- Covers two 40 mm air holes in the left flank of a drone's pod, and keeps out twigs and fingers.
- Datum: y aft from the wing's leading edge, z from the ground. The holes lie at y -191 and -139, both at z 253.
- The flank is slightly curved: at z 253 its half width grows from 122 to 128 between y -226 and -104, and it leans inward downward.
- Screws: four of 2.2 mm, square to the flank, at y -221 and -109, z 219 and 287. Their heads are 4.2 across.
- Free passage into the holes: at least 1,200 mm².
- May stand 10 off the flank.
- Outdoors, airflow to 100 km/h, knocks in transport. 150 pieces a year.

The back has to follow a curved flank and the front carries many narrow slots. At 150 a year that suits nylon powder printing, with no mould to pay for.

The grille is a 122 × 78 mm pad that stands 7 mm off the skin, stiff enough for knocks. Its back keeps 0.1 mm from the flank for a bedding layer. Twelve horizontal slots, each 104 × 3.2 mm, keep fingers out and leave bars of 2.6 mm between them.

Only the slots in front of the two holes pass air; elsewhere they end at the skin. Over the holes they leave about 1,360 mm² of the 2,510 mm², which meets the requirement.

The screw holes are 2.5 mm, with 4.8 mm recesses that sink the heads to 2 mm above the skin. The nylon under each head is thus about 2 mm thick, and nothing stands out to be torn off.

The model, in build123d:

```python
"""Inlet grille."""

import math
from bisect import bisect
from functools import cache
from itertools import accumulate
from build123d import *

BOND = 0.1
DRAFT = 0.05  # lean of formed walls
BELLY_Z = 172
FRONT_CHINE = (0, 344, 12.3)  # y and z of a point, and the rise in degrees
REAR_CHINE = (341, 344, -9.2)
HULL_ROWS = [  # y, half width, half width of the flat belly, keel, top of the bilge, fullness
    (-494, 8, 0, 230, 236, 2), (-488, 18, 0, 223, 237, 2), (-478, 29, 0, 216, 239, 2), (-453, 50, 0, 202, 244, 2),
    (-415, 75, 0, 189, 252, 2.1), (-368, 97, 0, 180, 262, 2.3), (-311, 113, 10, 174, 272, 2.6),
    (-244, 123, 30, BELLY_Z, 280, 2.9), (-171, 129, 50, BELLY_Z, 288, 3.1), (-100, 132, 62, BELLY_Z, 292, 3.2),
    (0, 133, 64, BELLY_Z, 295, 3.2), (260, 133, 64, BELLY_Z, 295, 3.2), (341, 124, 61, BELLY_Z, 295, 3.1),
    (395, 110, 54, BELLY_Z, 294, 3), (480, 86, 18, 193, 293, 2.7), (570, 61, 0, 227, 292, 2.3), (670, 32, 0, 263, 290, 2)]
INLET = (-226, -104, 214, 292, 7)  # left flank: y from and to, z from and to, height
VENT_RIM = 9
FRONT_NOTCH_Y = 26


def at(point, z_dir=(0, 0, 1), x_dir=None):
    """A place with that origin and axis."""
    z = Vector(z_dir).normalized()
    x = Vector(x_dir or ((1, 0, 0) if abs(z.X) < 0.9 else (0, 1, 0)))
    return Plane(Vector(point), x - z * x.dot(z), z)


def across(v):
    return Vector(-v.X, v.Y, v.Z)


def level_of(y0, z0, angle):
    return lambda y: z0 + (y - y0) * math.tan(math.radians(angle))


def steps(a, b, count):
    return [a + (b - a) * k / count for k in range(count + 1)]


def peg(place, diameter, z0, z1):
    return Solid.make_cylinder(diameter / 2, z1 - z0, place.offset(z0))


def prism(face, z0=-200, z1=600):
    return Solid.extrude(face.moved(Location((0, 0, z0))), Vector(0, 0, z1 - z0))


def spline(points):
    return Edge.make_spline([Vector(p) for p in points], parameters=list(range(len(points))))


def ring(*runs):
    """A closed wire through runs of points: each run is a spline, and straight lines join them."""
    runs = [[Vector(p) for p in run] for run in runs]
    edges = []
    for run, following in zip(runs, runs[1:] + runs[:1]):
        if len(run) > 1:
            edges.append(spline(run))
        if (run[-1] - following[0]).length > 1e-6:
            edges.append(Edge.make_line(run[-1], following[0]))
    return Wire(edges)


def patch(*runs):
    face = Face(ring(*runs))
    return face if face.normal_at().Z > 0 else -face


def outline(*points):
    return patch(*([p] for p in points))


def window(x0, x1, y0, y1, radius=2):
    face = outline((x0, y0), (x1, y0), (x1, y1), (x0, y1))
    return face.fillet_2d(radius, face.vertices())


def row_at(rows, y):
    """The row at y, on curves that pass through the given rows and never overshoot them."""
    k = min(max(bisect([r[0] for r in rows], y) - 1, 0), len(rows) - 2)

    def slope(j, i):
        p, q = ((rows[n + 1][i] - rows[n][i]) / (rows[n + 1][0] - rows[n][0]) for n in (max(j - 1, 0), min(j, len(rows) - 2)))
        return 2 * p * q / (p + q) if p * q > 0 else 0

    a, b = rows[k], rows[k + 1]
    h = b[0] - a[0]
    t = (y - a[0]) / h
    return [(1 + 2 * t) * (1 - t) ** 2 * a[i] + t * (1 - t) ** 2 * h * slope(k, i) + t * t * (3 - 2 * t) * b[i] + t * t * (t - 1) * h * slope(k + 1, i) for i in range(1, len(a))]


def pick(points, index):
    k = min(int(index), len(points) - 2)
    return points[k] + (points[k + 1] - points[k]) * (index - k)


def crossing(values, level):
    """Where rising values last pass that level, as an index with its fraction."""
    k = max(i for i in range(len(values) - 1) if values[i] <= level < values[i + 1])
    return k + (level - values[k]) / (values[k + 1] - values[k])


def evenly(points, count):
    run = [0, *accumulate(abs(b - a) for a, b in zip(points, points[1:]))]
    return [pick(points, crossing(run, s)) for s in steps(0, run[-1], count)[:-1]] + [points[-1]]


def quarter(half, high, across_power, up_power, flat=0):
    """A quarter section from its widest line to its middle, as x + i height. Powers of 2 give an ellipse, higher ones a fuller corner."""
    points = [complex(flat + (half - flat) * math.cos(t) ** (2 / across_power), high * math.sin(t) ** (2 / up_power)) for t in steps(0, math.pi / 2, 400)[:-1]]
    return evenly([*points, complex(flat, high), complex(0, high)], 120)


class Fairing:
    """A surface along y, the same left and right, which arches up (way 1) or down (way -1) from a rim."""

    def __init__(self, section, way, rim):
        self.section, self.way, self.rim = cache(section), way, rim

    def half(self, y, depth):
        here, before, behind = (self.section(y + d) for d in (0, -0.25, 0.25))
        ends = [here[0], *here, -here[-2].conjugate()]
        inward = [1j * (b - a) / abs(b - a) for a, b in zip(ends, ends[2:])]
        rates = [2 * ((b - a) * n.conjugate()).real for a, b, n in zip(before, behind, inward)]
        rates[0] = rates[1]
        return [p + n * depth * math.hypot(1, rate) for p, n, rate in zip(here, inward, rates)]

    def arch(self, y, depth=0, level=None, count=16):
        """Points across at y, that deep under the surface, from the level on the left to the level on the right."""
        points = self.half(y, depth)
        start = crossing([p.imag for p in points], self.way * (level or self.rim)(y))
        left = [Vector(p.real, y, self.way * p.imag) for p in evenly([pick(points, start), *points[int(start) + 1:]], count)]
        return left + [across(p) for p in left[-2::-1]]

    def point(self, y, x=None, z=None, depth=0):
        points = self.half(y, depth)
        index = crossing([p.imag for p in points], self.way * z) if x is None else crossing([-p.real for p in points], -max(abs(x), 1e-3))
        p = pick(points, index)
        return Vector(p.real if x is None else x, y, self.way * p.imag)

    def spot(self, y, x=None, z=None):
        """The place on the surface there, its axis pointing out."""
        here = self.point(y, x, z)
        along = self.point(y + 1, x, z) - self.point(y - 1, x, z)
        round_it = self.point(y, z=z + 1) - self.point(y, z=z - 1) if x is None else self.point(y, x + 1) - self.point(y, x - 1)
        normal = along.cross(round_it)
        return at(here, normal if normal.dot(Vector(here.X, 0, 20 * self.way)) > 0 else -normal)

    def solid(self, ys, depth=0, level=None):
        return Solid.make_loft([ring(self.arch(y, depth, level)) for y in ys])

    def shell(self, ys, outer, inner, level=None):
        return Solid.make_loft([ring(self.arch(y, outer, level), self.arch(y, inner, level)[::-1]) for y in ys])

    def wedge(self, ys, half_width, depth):
        """The room round the crown, between two cuts that stand square to the surface and pass x = half_width(y) at that depth."""
        def section(y):
            index = crossing([-p.real for p in self.half(y, depth)], -half_width(y))
            under, over = (pick(self.half(y, depth + reach), index) for reach in (5, -5))
            left = [Vector(p.real, y, self.way * p.imag) for p in (under, over, over + 100j)]
            return ring(*([p] for p in left + [across(p) for p in left[::-1]]))
        return Solid.make_loft([section(y) for y in ys])


front_chine, rear_chine = level_of(*FRONT_CHINE), level_of(*REAR_CHINE)


def chine(y):
    return min(front_chine(y), FRONT_CHINE[1] + 4, max(rear_chine(y), 0) if y > FRONT_NOTCH_Y else 999)


def hull_section(y):
    half, flat, keel, bilge, power = row_at(HULL_ROWS, y)
    flank = [complex(half, -z) for z in steps(chine(y) + 30, bilge, 10)[:-1]]
    points = flank + [p - 1j * bilge for p in quarter(half, bilge - keel, power, power, flat)]
    return [complex(p.real - DRAFT * (chine(y) + p.imag) * p.real / half, p.imag) for p in points]


HULL = Fairing(hull_section, -1, lambda y: chine(y) + 8)
SUB, KEEP = Mode.SUBTRACT, Mode.INTERSECT


def vent_screws(vent):
    y0, y1, z0, z1, _ = vent
    return [HULL.spot(y, z=z) for y in (y0 + 5, y1 - 5) for z in (z0 + 5, z1 - 5)]


def vent(sizes, slots):
    y0, y1, z0, z1, high = sizes
    with BuildPart() as part:
        add(HULL.shell(steps(y0 - 10, y1 + 10, 7), -high, -BOND))
        add(prism(window(y0, y1, z0, z1, 3), 60, 200).moved(Plane.YZ.location), mode=KEEP)
        add([prism(slot, 60, 200).moved(Plane.YZ.location) for slot in slots], mode=SUB)
        add([peg(p, 2.5, -3, 10) for p in vent_screws(sizes)], mode=SUB)
        add([peg(p, 4.8, 2, 12) for p in vent_screws(sizes)], mode=SUB)
    return part.part


y0, y1, z0, z1, _ = INLET

result = vent(INLET, [window(y0 + VENT_RIM, y1 - VENT_RIM, z - 1.6, z + 1.6, 1) for z in steps(z0 + 7, z1 - 7, 11)])
```
